Pallets with work for gluing are screwed to this part, which rides on a saddle at up to 500 mm/s. The saddle offers two pads, each 110 mm long in the direction of travel, lying 61 to 70 mm either side of the centreline. On the pads' midlines, 65.5 mm out, are M4 threads 27 mm ahead of and behind the middle, and a 4 mm pin in the middle that stands 4 mm proud. Pallets use M3 screws on an 18 mm grid and weigh up to 10 kg with their work. To the right, nothing may reach beyond 97 mm from the centreline. The top must be free of projections. Yearly need: 400.

I use 8 mm plate in 6061, milled on both sides. With 100 N in the middle of the 122 mm between the pads, it bends 0.01 mm. The thickness is really set by the holes: an M4 head sunk 4.5 mm leaves 3.5 mm to clamp, and the pins need blind seats 5.5 mm deep from below. The M3 threads go right through, so glue and chips can be pushed out of all but the eight that lie over the pads.

The plate is 186 mm across and 140 mm along the travel, which takes a grid of 10 by 8. Four positions fall on the fixing screws and are left out, so 76 threads remain. Longer pallets simply overhang at front and back.

The pin seats are reamed 0.03 mm over size. A replaced table therefore returns to its place, and taught programs still fit. Anodising hardens the surface against sliding pallets.

CAD program (CadQuery, mm):

```python
"""Table."""

import math
import cadquery as cq

CLEAR = {3: 3.4, 4: 4.5, 5: 5.5, 6: 6.6}  # ISO 273 clearance holes
SPOT = {3: 6.5, 4: 8, 5: 10, 6: 11}  # counterbores for cap screws
SMALL_PIN = (4, 12, 4)
SLIP = 0.03
LEAD_IN, REAM_STOCK, REAM_RUN = 0.4, 0.2, 1
SADDLE_V = (61, 70)
TABLE_X, TABLE_Y, TABLE_T = 186, 140, 8
TABLE_PITCH, TABLE_GRID = 18, (8, 10)
TABLE_FIX_V = sum(SADDLE_V) / 2
TABLE_SCREWS = [(u, s * TABLE_FIX_V) for u in (-27, 27) for s in (-1, 1)]
TABLE_PINS = [(0, s * TABLE_FIX_V) for s in (-1, 1)]
TABLE_HOLES = [(u, v) for u in ((i - (TABLE_GRID[0] - 1) / 2) * TABLE_PITCH for i in range(TABLE_GRID[0]))
               for v in ((j - (TABLE_GRID[1] - 1) / 2) * TABLE_PITCH for j in range(TABLE_GRID[1]))
               if all(math.dist((u, v), p) > TABLE_PITCH / 2 for p in TABLE_SCREWS)]

table = (
    cq.Workplane("XY")
    .box(TABLE_Y, TABLE_X, TABLE_T, centered=(True, True, False))
    .edges("|Z")
    .fillet(1)
    .faces(">Z")
    .workplane()
    .pushPoints(TABLE_HOLES)
    .hole(3)
    .pushPoints(TABLE_SCREWS)
    .cboreHole(CLEAR[4], SPOT[4], 4.5)
)

# Reamed, with a lead-in. A blind seat is drilled on past the reamer.
d, _, proud = SMALL_PIN
depth = proud + 0.5
table = (
    table.copyWorkplane(cq.Workplane("XY"))
    .pushPoints(TABLE_PINS)
    .circle((d + SLIP) / 2)
    .cutBlind(depth)
    .pushPoints(TABLE_PINS)
    .circle((d - REAM_STOCK) / 2)
    .cutBlind(depth + REAM_RUN)
    .faces("<Z")
    .edges("%CIRCLE")
    .filter(lambda e: abs(e.Center().x) < 1)
    .chamfer(LEAD_IN)
)

result = table
```
